Housing of a small air gripper: cylinder, jaw bearings and mounting in one. Datum: centre of the base, Z toward the jaws, X across the wide face.

- Piston: 16 mm, 5.9 mm stroke, lowest face at Z 11; air at up to 8 bar.
- Rod guide: 16.46 mm, with a 16.9 mm rim, under a 17 x 1 internal circlip at Z 40.5.
- Link: corners on 17.77 mm, works between Z 42 and 61.4, needs side guidance.
- Two jaws on 3 x 14 dowels along Y, at X ±11, Z 59; hubs 8.205 mm long, 0.07 mm end play.
- One jaw may bring 1.6 N m about any axis, and 103 N sideways at its pivot.
- Moulded covers sit on a shoulder at Z 46.
- Mounting: M3 at X ±8, through Y at Z 7.5 and in the base, with 5 H8 seats.
- Two M3 ports on one narrow side, each with a brass restrictor, 2.02 mm across and 2 mm long, pressed in behind the thread; 8 mm series T-slot switches.
- Room 38 x 21 mm; 4,000 a year.

The jaw moments rule out plastic bearings, so cylinder and pivots share one piece of 6063-T6. At 4,000 a year its own extruded section pays, because it brings both T-slots along; the rest is milled.

The mounting holes lie where the wall of a through bore would be. The bore is therefore blind, with its floor at 11 mm, and widens upward in 15° cones that lead the seals in. Behind the circlip groove 0.6 mm of wall is left, the thinnest place.

Four posts, 8.5 x 3.85 mm, carry the dowels. A side force of 103 N at the pivot, 13 mm up, gives 74 MPa at a post's foot. Their hollowed corners guide the link. Each dowel slides through the back post and is tight only in the front one, where it stops on a shoulder with a 2.4 mm punch hole behind.

Hard anodising resists wear in bore and ways. It closes a bore by 0.025 mm, so the H8 fits are cut 0.035 mm over. The pivot holes and restrictor seats are cut to their finished size and must be plugged during anodising: coated, the back post's 3.01 mm hole would close to 2.985 mm, and the dowel would no longer slide.

CAD program (build123d, mm):

```python
"""Body."""

from math import radians, sqrt, tan
from build123d import *

WIDTH = 33.4
THICK = 19
CROWN_R = 50  # of the narrow sides
EDGE_R = 0.7
LEAD_IN = 0.3
EDGE_BREAK = 0.2
SHOULDER_Z = 46
COAT = 0.025  # hard anodising: each face grows by half of it, so that a bore or gap closes by the whole
COAT_ROOM = COAT + 0.01  # H8 fits are cut so much larger, and end in the middle of their tolerance
T_MOUTH, T_WIDTH = 5.3, 6.6  # T-slot for 8 mm series magnetic switches
T_LIP_X, T_FLOOR_X, T_CORNER_R = 15.1, 11.9, 0.4
M3 = 3
M3_CORE = 2.5
MOUNT_PITCH, MOUNT_Z = 16, 7.5
MOUNT_THREAD = 7.5  # from each wide face
SLEEVE_D, SLEEVE_DEPTH = 5, 1.5  # seat 5 H8 for a centring sleeve
BASE_THREAD, BASE_DRILL = 5.5, 7  # second pair of M3 holes, in the base
PORT_Y, PORT_Z, PORT_PITCH = -5.8, 12.4, 23  # M3 air ports
PORT_FLAT_X, PORT_FLAT_W = 15.9, 7
PORT_THREAD, PORT_DRILL = 4, 5
PASSAGE_D, PASSAGE_DEPTH = 1.5, 11.6
DRILL_POINT = 118
BORE_D, FLOOR_Z = 16, 11  # H8, honed
SEAT_D, SEAT_Z = 16.5, 34  # H8, for the guide seal
MOUTH_D, MOUTH_Z = 17, 40.2
SEAL_CONE = 15  # degrees, wherever a seal is led in
RING_Z, RING_GROOVE_D, RING_GROOVE_W = 40.5, 17.8, 1.1  # for DIN 472 17 x 1
WAY_D = 17.8  # H8, between the posts, whose hollow corners guide the slotted link
POST_X0, POST_X1 = 6, 14.5
POST_Y0, POST_Y1 = 4.15, 8
POST_TOP_Z, POST_R, POST_CHAMFER = 63, 0.8, 0.6
PIN_D = 3
PIVOT_PIN_L = 14
PIVOT_SLIDE, PIVOT_PRESS, PUNCH_D = PIN_D + 0.01, PIN_D - 0.02, 2.4
PIVOT_X, PIVOT_Z = 11, 59
RESTRICTOR_D = 2
RESTRICTOR_DEPTH = 7.8
SIDES = (1, -1)


def point_length(d):
    """Height of a twist drill's cone."""
    return d / 2 / tan(radians(DRILL_POINT / 2))


def cone_length(wide, narrow):
    """Length of a seal's lead-in between two diameters."""
    return (wide - narrow) / 2 / tan(radians(SEAL_CONE))


def side_x(y, inset=0):
    """Where the crowned narrow side lies at y."""
    return WIDTH / 2 - CROWN_R + sqrt((CROWN_R - inset) ** 2 - y**2)


def outline():
    """Flat wide faces, crowned narrow sides, rounded edges."""
    x, y = side_x(THICK / 2), THICK / 2
    with BuildSketch() as section:
        with BuildLine():
            for side in SIDES:
                ThreePointArc((side * x, -y), (side * WIDTH / 2, 0), (side * x, y))
                Line((-x, side * y), (x, side * y))
        make_face()
        fillet(section.vertices(), EDGE_R)
    return section.sketch


def sensor_slots():
    slope_x = T_LIP_X - (T_WIDTH - T_MOUTH) / 2
    half = [(WIDTH, T_MOUTH / 2), (T_LIP_X, T_MOUTH / 2), (slope_x, T_WIDTH / 2), (T_FLOOR_X, T_WIDTH / 2)]
    with BuildSketch() as slots:
        Polygon(*half, *[(x, -y) for x, y in reversed(half)], align=None)
        fillet(slots.vertices().group_by(Axis.X)[0], T_CORNER_R)
        mirror(about=Plane.YZ)
    return slots.sketch


def half_section(*corners):
    """A turned shape's section from its (diameter, z) corners, to be revolved about Z."""
    with BuildSketch(Plane.XZ) as section:
        with BuildLine():
            Polyline(*[(d / 2, z) for d, z in corners], close=True)
        make_face()
    return section.sketch


def drilled(d, depth):
    """The room that a twist drill leaves, from z = 0 downward."""
    with BuildPart() as hole:
        revolve(half_section((0, 0), (d, 0), (d, -depth), (0, -depth - point_length(d))), Axis.Z)
    return hole.part


POST_CENTRES = [(sx * (POST_X0 + POST_X1) / 2, sy * (POST_Y0 + POST_Y1) / 2) for sx in SIDES for sy in SIDES]
PORT_HEIGHTS = (PORT_Z, PORT_Z + PORT_PITCH)
BORE_TOP_Z = SEAT_Z - cone_length(SEAT_D, BORE_D)
SEAT_TOP_Z = MOUTH_Z - cone_length(MOUTH_D, SEAT_D)

cross_holes = [Plane((sx * MOUNT_PITCH / 2, sy * THICK / 2, MOUNT_Z), z_dir=(0, sy, 0)) for sx in SIDES for sy in SIDES]
base_holes = [Plane((sx * MOUNT_PITCH / 2, 0, 0), z_dir=(0, 0, -1)) for sx in SIDES]
ports = [Plane((-PORT_FLAT_X, PORT_Y, z), z_dir=(-1, 0, 0)) for z in PORT_HEIGHTS]
back, front = ([Plane((sx * PIVOT_X, sy * POST_Y1, PIVOT_Z), z_dir=(0, sy, 0)) for sx in SIDES] for sy in SIDES)
bore, seat, mouth, ways, groove, sleeve = (d + COAT_ROOM for d in (BORE_D, SEAT_D, MOUTH_D, WAY_D, RING_GROOVE_D, SLEEVE_D))
with BuildPart() as body:
    # Extruded section
    extrude(outline(), SHOULDER_Z, dir=(0, 0, 1))
    chamfer(body.edges().filter_by(Plane.XY), EDGE_BREAK)
    extrude(sensor_slots(), SHOULDER_Z, dir=(0, 0, 1), mode=Mode.SUBTRACT)

    # Posts
    with BuildSketch(Plane.XY.offset(SHOULDER_Z)):
        with Locations(*POST_CENTRES):
            RectangleRounded(POST_X1 - POST_X0, POST_Y1 - POST_Y0, POST_R)
    extrude(amount=POST_TOP_Z - SHOULDER_Z)
    chamfer(body.edges().group_by(Axis.Z)[-1], POST_CHAMFER)

    # Blind bore, seat of the rod guide, mouth with the ring's groove, and the link's ways between the posts
    cylinder = half_section(
        (0, FLOOR_Z), (bore, FLOOR_Z), (bore, BORE_TOP_Z), (seat, SEAT_Z), (seat, SEAT_TOP_Z), (mouth, MOUTH_Z),
        (mouth, RING_Z), (groove, RING_Z), (groove, RING_Z + RING_GROOVE_W), (mouth, RING_Z + RING_GROOVE_W),
        (mouth, SHOULDER_Z - LEAD_IN), (mouth + 2 * LEAD_IN, SHOULDER_Z), (ways, SHOULDER_Z),
        (ways, POST_TOP_Z - POST_CHAMFER), (ways + 2 * POST_CHAMFER, POST_TOP_Z), (0, POST_TOP_Z))
    revolve(cylinder, Axis.Z, mode=Mode.SUBTRACT)

    # Pivot holes
    with Locations(*back):
        CounterSinkHole(PIVOT_SLIDE / 2, PIN_D / 2 + LEAD_IN, POST_Y1, 90)
        Hole(PIVOT_PRESS / 2, POST_Y1 + PIVOT_PIN_L / 2)
    with Locations(*front):
        CounterSinkHole(PUNCH_D / 2, PUNCH_D / 2 + EDGE_BREAK, POST_Y1, 90)

    # Mounting holes with sleeve seats, in both wide faces and in the base
    with Locations(*cross_holes[::2]):
        Hole(M3_CORE / 2, THICK)
    with Locations(*base_holes):
        add(drilled(M3_CORE, BASE_DRILL), mode=Mode.SUBTRACT)
    for holes, thread in ((cross_holes, MOUNT_THREAD), (base_holes, BASE_THREAD)):
        with Locations(*holes):
            CounterSinkHole(sleeve / 2, sleeve / 2 + EDGE_BREAK, SLEEVE_DEPTH, 90)
            with Locations((0, 0, -SLEEVE_DEPTH)):
                CounterSinkHole(M3 / 2, M3 / 2 + EDGE_BREAK, thread - SLEEVE_DEPTH, 90)

    # Air ports: flat, thread, restrictor seat and passage into the bore
    with Locations(*[(-PORT_FLAT_X, 0, z) for z in PORT_HEIGHTS]):
        Box(WIDTH / 2, THICK / 2, PORT_FLAT_W, align=(Align.MAX, Align.MAX, Align.CENTER), mode=Mode.SUBTRACT)
    with Locations(*ports):
        Hole(M3 / 2, PORT_THREAD)
        add(drilled(M3_CORE, PORT_DRILL), mode=Mode.SUBTRACT)
        Hole(RESTRICTOR_D / 2, RESTRICTOR_DEPTH)
        Hole(PASSAGE_D / 2, PASSAGE_DEPTH)

result = body.part
```
